One piece is to hold rear bearing, brake and encoder of a servo motor. Datum: the housing's rear-facing step, in mm, plus toward the shaft end; x points to the lead side.

- Housing: bore 56 behind the step, 52.8 ahead of it. M2.5 threads at radius 25.5, at 45° and every 90°, in ridges of R2.25 that continue ahead of the step.
- Bearing: 26 outside, from +1 to −7, held from behind by a ring with three M2.5 screws at radius 15.8, at 0°, 120° and 240°.
- Brake: rear face at +3, pilot 21.8 × 1.2, M2.5 screws from behind at radius 23.2, at 68°, 180° and 292°.
- Encoder: 37 body, concentric with the bearing, its front end at −11; lugs at −12.5, M2.5 at y = ±21.3.
- Leads pass at x = 24 in a grommet 17 wide, its inner edge at x = 22.5, laid in from the rim, with a 20 wide lip ahead of the datum.
- M3 earth point on bare metal.
- Loads: 82 N radial, 170 N rearward, 3.6 Nm.
- 10,000 a year.

Posts, hub and plate in one piece suit a die casting in A380. It stays unpainted, so the earth lug gets bare metal.

What matters is that bearing and encoder share an axis. The rim, the 26 mm seat and the 37 mm encoder pilot are therefore turned in one chucking; the pilot is cut into the inner faces of the two encoder posts.

A 3 mm plate lies on the step. Ahead of it a 3 mm pad carries the brake, milled away in 6 mm wide cuts where the housing's ridges and the grommet's lip need room. The hub has a 2.6 mm wall round the bearing. A 2 mm lip stops the bearing forward, and its 22 mm bore also centres the brake's pilot. The rearward 170 N goes into the retaining ring, whose screws have bosses on the hub.

The posts and the earth boss end level at −12.5 mm, so one facing cut finishes all three. The lead window is open at the rim.

The model, in CadQuery:

```python
"""Bearing carrier."""

import math
import cadquery as cq


def polar(radius, angle):
    return radius * math.cos(math.radians(angle)), radius * math.sin(math.radians(angle))


def slope(depth, angle):
    return depth * math.tan(math.radians(angle))


TAP_DRILL = {2.5: 2.05, 3: 2.5, 5: 4.2}
CLEARANCE = {2.5: 2.7, 3: 3.4}
DRILL_ANGLE = 140
DRILL_PAST = 1.3                        # full-size hole under a blind thread
CAST_STOCK = 0.4                        # left on die-cast faces that are machined
LEAD_IN = 0.4
CROWN = 30.5
REGISTER_D, REGISTER_PLAY = 56, 0.04    # housing's bore behind the step; the rim's play in it
LOBE_CIRCLE_R = 25.5
LOBES = [polar(LOBE_CIRCLE_R, a) for a in (45, 135, 225, 315)]
REAR_BEARING = (10, 26, 8, 15.1)
CARRIER_T, PAD_H, LIP_T, LIP_D, CARRIER_HUB_D = 3, 3, 2, 22, 31.2
PAD_CUT_W = 6                           # the pad is milled down to the seating face for the housing's lobes and the grommet
SEAT_FLOOR = PAD_H - LIP_T
SEAT_MOUTH = SEAT_FLOOR - REAR_BEARING[2]
POST_TOP, POST_W, POST_L, EAR_AT = -12.5, 5.6, 7, 21.3
EARS = [(0, EAR_AT), (0, -EAR_AT)]
EARTH_R, EARTH_ANGLE, EARTH_BOSS_D = 22, 155, 5.8
EARTH = polar(EARTH_R, EARTH_ANGLE)
WINDOW_AT, WINDOW_W, WINDOW_R = 22.5, 17, 1.5
RETAINER_BOSS_D = 4.8
RETAINER_SCREWS = [polar(15.8, a) for a in (0, 120, 240)]
RETAINER_THREAD_L, POST_THREAD_L = 6, 7
BRAKE_D = 51.4
BRAKE_SCREW_R = 23.2
BRAKE_ANGLES = (68, 180, 292)
BRAKE_SCREWS = [polar(BRAKE_SCREW_R, a) for a in BRAKE_ANGLES]
ENCODER_D = 37


def turned(points):
    """Round piece from half of its section, as (radius, z) corners; a third number rounds that corner."""
    half = cq.Sketch().polygon([p[:2] for p in [*points, points[0]]])
    for r, z, radius in (p for p in points if len(p) == 3):
        half = half.reset().vertices(cq.selectors.NearestToPointSelector((r, z, 0))).fillet(radius)
    return cq.Workplane("XZ").placeSketch(half.reset()).revolve(360, (0, 0, 0), (0, 1, 0))


def tapped_hole(size, length):
    """Blind thread up from z = 0, with the tap drill's run-on and point."""
    core, depth = TAP_DRILL[size] / 2, length + DRILL_PAST
    return turned([(0, 0), (size / 2, 0), (size / 2, length), (core, length), (core, depth),
                   (0, depth + slope(core, 90 - DRILL_ANGLE / 2))])


REGISTER_R = (REGISTER_D - REGISTER_PLAY) / 2
CARRIER_FRONT_PATH = [(LIP_D / 2 - 1.5, PAD_H), (BRAKE_D / 2 - LEAD_IN, PAD_H), (BRAKE_D / 2, PAD_H - LEAD_IN), (BRAKE_D / 2, 0),
                      (REGISTER_R - LEAD_IN, 0), (REGISTER_R + 0.7, -0.7 - LEAD_IN)]
CARRIER_RIM_PATH = [(REGISTER_R, -CARRIER_T - 1), (REGISTER_R, 0.1 - LEAD_IN)]
REAR_SEAT_R = (REAR_BEARING[1] + 0.008) / 2
CARRIER_BORE_PATH = [(ENCODER_D / 2 + LEAD_IN, POST_TOP), (ENCODER_D / 2, POST_TOP + LEAD_IN), (ENCODER_D / 2, SEAT_MOUTH), (REAR_SEAT_R + 0.3, SEAT_MOUTH),
                     (REAR_SEAT_R, SEAT_MOUTH + 0.3), (REAR_SEAT_R, SEAT_FLOOR), (LIP_D / 2, SEAT_FLOOR), (LIP_D / 2, PAD_H + 1)]


def carrier_casting():
    s = CAST_STOCK
    casting = turned([(LIP_D / 2 - s, PAD_H + s), (BRAKE_D / 2 + s - 0.15, PAD_H + s), (BRAKE_D / 2 + s - 0.05, s), (REGISTER_R + s + 0.15, s),
                      (REGISTER_R + s, -CARRIER_T), (CARRIER_HUB_D / 2 + 0.25, -CARRIER_T, 0.8), (CARRIER_HUB_D / 2, SEAT_MOUTH - s),
                      (REAR_SEAT_R - s + 0.1, SEAT_MOUTH - s), (REAR_SEAT_R - s - 0.35, SEAT_FLOOR - s, 0.6), (LIP_D / 2 - s - 0.15, SEAT_FLOOR - s)])
    back = cq.Plane(origin=(0, 0, -CARRIER_T))
    retainer_bosses = (
        cq.Workplane(back)
        .pushPoints(RETAINER_SCREWS)
        .circle(RETAINER_BOSS_D / 2 + 0.2)
        .extrude(SEAT_MOUTH - s + CARRIER_T, taper=3)
    )
    post = (
        cq.Sketch()
        .push([(0, y * (1 - 0.3 / EAR_AT)) for _, y in EARS])
        .rect(POST_L + 0.7, POST_W + 0.7)
        .reset()
        .vertices()
        .fillet(1.5)
        .reset()
    )
    posts = cq.Workplane(back).placeSketch(post).extrude(POST_TOP - s + CARRIER_T, taper=2)
    earth_boss = (
        cq.Workplane(back)
        .moveTo(*EARTH)
        .circle(EARTH_BOSS_D / 2 + 0.3)
        .extrude(POST_TOP - s + CARRIER_T, taper=2)
    )
    casting = casting.union(retainer_bosses).union(posts).union(earth_boss)

    window = (
        cq.Sketch()
        .push([(WINDOW_AT + 10, 0)])
        .rect(20, WINDOW_W)
        .reset()
        .vertices()
        .fillet(WINDOW_R)
        .reset()
    )
    for depth in (-CARRIER_T - s, PAD_H):
        casting = casting.cut(cq.Workplane("XY", origin=(0, 0, s)).placeSketch(window).extrude(depth, taper=-3))
    return casting


carrier = (
    carrier_casting()
    .cut(turned(CARRIER_FRONT_PATH + [(CARRIER_FRONT_PATH[-1][0], 5), (CARRIER_FRONT_PATH[0][0], 5)]))
    .cut(turned(CARRIER_RIM_PATH + [(CROWN, 0.1 - LEAD_IN), (CROWN, -CARRIER_T - 1)]))
    .cut(turned(CARRIER_BORE_PATH + [(0, PAD_H + 1), (0, POST_TOP - 1), (CROWN, POST_TOP - 1), (CROWN, POST_TOP)]))
)

lobe_cuts = (
    cq.Workplane("XY")
    .polarArray(LOBE_CIRCLE_R * 1.15, 45, 360, 4)
    .slot2D(LOBE_CIRCLE_R * 0.3 + PAD_CUT_W, PAD_CUT_W)
    .extrude(PAD_H)
)
grommet_cut = (
    cq.Workplane("XY")
    .center(WINDOW_AT + PAD_CUT_W / 2, 0)
    .slot2D(2 * WINDOW_W + PAD_CUT_W, PAD_CUT_W, 90)
    .extrude(PAD_H)
)
screw_holes = (
    cq.Workplane("XY")
    .pushPoints(LOBES + BRAKE_SCREWS)
    .circle(CLEARANCE[2.5] / 2)
    .extrude(20, both=True)
)
carrier = carrier.cut(lobe_cuts).cut(grommet_cut).cut(screw_holes)

for size, length, z, places in (
    (2.5, RETAINER_THREAD_L, SEAT_MOUTH, RETAINER_SCREWS),
    (2.5, POST_THREAD_L, POST_TOP, EARS),
    (3, POST_THREAD_L, POST_TOP, [EARTH]),
):
    thread = tapped_hole(size, length)
    for x, y in places:
        carrier = carrier.cut(thread.translate((x, y, z)))

result = carrier
```
